- A cargo drone of up to 210 kg stands and lands on two of these, on grass or hard ground.
- Datum: the middle of the skid, on its upper face.
- Three strut feet stand on it, at -900, +87 and +900 mm along its length. Each is a clamp 90 mm long and 100 mm wide over a 32 mm tube.
- Each clamp has an M6 bolt on the centre line and M5 screws 40 mm to either side, all put in from below.
- Nothing may stand proud of the underside.
- Load: 3.1 kN per skid in a 3 g landing.
- It must not dig in when the aircraft touches down with some forward or backward speed.
- 20 needed a year.

Soft ground calls for area, and the strut feet already set the length. A flat plate 140 mm wide and 1936 mm long, before its tips, spreads half the aircraft's weight to 1030 N / 0.27 m² = 3.8 kPa. It also leaves 20 mm of plate outside each clamp.

I use 5 mm 5052-H32, laser-cut. The thickness lets the M6 heads sink: a 90 degree countersink of 13.4 mm goes 3.4 mm deep and leaves 1.6 mm of straight hole. Nine countersunk holes keep the underside smooth.

Both ends are turned up by 25 degrees over 20 mm, so the skid slides over grass in either direction. The inside bend radius is 8 mm. A tube skid would be stiffer, but it would sink further and need shaped seats for the clamps.

The model, in OpenSCAD:

```openscad
// Skid; y along it, z up. The origin is in the middle of the underside, 5 mm below the brief's datum.

$fn = 96;

SKID_L = 1980;
SKID_W = 140;
SKID_T = 5;
SKID_TIP = 20;
SKID_RISE = 25;
LEG = [-962, -812, -312];  // y of the mouth, the knee and the top bolt
BRACE_SADDLE = 87;
SADDLE_SET = 62;
SADDLE_SCREW = 40;
CLEAR = [[5, 5.5], [6, 6.6]];
SUNK_HEAD = [[5, 11.2], [6, 13.44]];

SADDLES = [LEG[0] + SADDLE_SET, BRACE_SADDLE, -LEG[0] - SADDLE_SET];

t = SKID_T;
flat = SKID_L - 2 * SKID_TIP - 4;
radius = 1.6 * t;  // inside the bends
bend_steps = 10;
eps = 0.01;

function reverse(points) = [for (i = [len(points) - 1 : -1 : 0]) points[i]];

// One face of the sheet from the start of a bend to the tip, r from the bend's axis
function rise(r) = concat(
    [for (i = [0 : bend_steps])
        let (a = SKID_RISE * i / bend_steps)
        [flat / 2 + r * sin(a), t + radius - r * cos(a)]],
    [[flat / 2 + r * sin(SKID_RISE) + SKID_TIP * cos(SKID_RISE),
      t + radius - r * cos(SKID_RISE) + SKID_TIP * sin(SKID_RISE)]]
);

// The same face from tip to tip
function face(r) = concat([for (p = reverse(rise(r))) [-p[0], p[1]]], rise(r));

module sheet() {
    rotate([90, 0, 90])
        linear_extrude(height = SKID_W, center = true)
            polygon(concat(face(t + radius), reverse(face(radius))));
}

// A 90 degree countersunk hole, its head in the underside
module countersunk_hole(d) {
    hole = lookup(d, CLEAR) / 2;
    head = lookup(d, SUNK_HEAD) / 2;
    rotate_extrude()
        polygon([
            [0, -eps],
            [head + eps, -eps],
            [hole, head - hole],
            [hole, 2 * t],
            [0, 2 * t]
        ]);
}

difference() {
    sheet();
    for (y = SADDLES) {
        translate([0, y, 0])
            countersunk_hole(6);
        for (x = [-SADDLE_SCREW, SADDLE_SCREW])
            translate([x, y, 0])
                countersunk_hole(5);
    }
}
```
